Four leads pass through the hollow shaft of a robot's forearm reducer, which spins at up to 2,800 rpm. They must not touch it. Design what protects them. Distances are from a seat in the forearm, towards the elbow.

- Seat: Ø52, four M3 threads on a 42 mm circle. The piece is held only here and turns with the forearm.
- Spinning parts: bore 19 mm, from 5 to 67.5 mm; the reducer's body starts at 8 mm, and the shaft that stands out of it is 32 mm outside. Screw heads are 3 mm high.
- The leads are threaded one by one with their plugs on. The last one needs a clear bore of 15.4 mm.
- The leads may press sideways on the free end with 20 N.
- Edges must not cut the leads, which twist by ±180°.
- 500 a year.

Between the 15.4 mm that the last plug needs and the spinning 19 mm bore, there is 1.8 mm a side for play, wall and gap. I take a bore of 16.5 mm and 18.27 mm outside: a wall of 0.9 mm, and 0.37 mm free to the shaft.

That gap settles the material. The tube is held at one end and reaches 81 mm. Under 20 N an aluminium one bends 20 × 81³ / (3 × 69,000 × 1,831) = 0.03 mm. Acetal would bend about 0.7 mm and rub on the shaft. So it is turned thin from 6061-T6 rod.

The free end stands 16.5 mm beyond the last spinning part, so the leads can't fall against it. Both mouths are chamfered, and tumbling and anodising leave them smooth.

The flange is 3 mm thick. With its screw heads it takes 6 mm, which leaves 2 mm to the reducer. The shaft's end spins inside the ring of heads, 2 mm from the flange and 42/2 − 5.5/2 − 32/2 = 2.25 mm from the heads.

The part in CadQuery (millimetres):

```python
"""J4 sleeve. Its flange meets the forearm's seat at z = 3, and the tube runs toward -z, to the elbow."""

import cadquery as cq

LEAD = 0.5
FIT = 0.03
CLEARANCE = {3: 3.4, 4: 4.5, 5: 5.5, 6: 6.6, 8: 9, 10: 11}
d, bore, length, flange, pcd = 18.4, 16.5, 81, 52, 42
SLEEVE_FLANGE = 3


def shaft(d):
    """Radius of a ground or running face that slips into a bore of d."""
    return (d - FIT) / 2


tube = (
    cq.Workplane("XY")
    .circle(shaft(d) - 0.05)
    .extrude(-length)
    .faces("<Z")
    .edges()
    .chamfer(0.3)
)

sleeve = (
    cq.Workplane("XY")
    .circle(shaft(flange) - 0.05)
    .extrude(SLEEVE_FLANGE)
    .faces(">Z")
    .edges()
    .chamfer(LEAD)
    .union(tube)
)

# The bore, with a lead-in chamfer at each end
sleeve = (
    sleeve.faces(">Z")
    .workplane(origin=(0, 0, SLEEVE_FLANGE))
    .hole(bore)
    .faces(">Z")
    .edges(cq.selectors.RadiusNthSelector(0))
    .chamfer(1.5)
    .faces("<Z")
    .edges(cq.selectors.RadiusNthSelector(0))
    .chamfer((d - bore) / 5)
)

# The bolt circle in the flange
sleeve = (
    sleeve.faces(">Z")
    .workplane(origin=(0, 0, SLEEVE_FLANGE))
    .polarArray(pcd / 2, 45, 360, 4)
    .hole(CLEARANCE[3])
)

result = sleeve
```
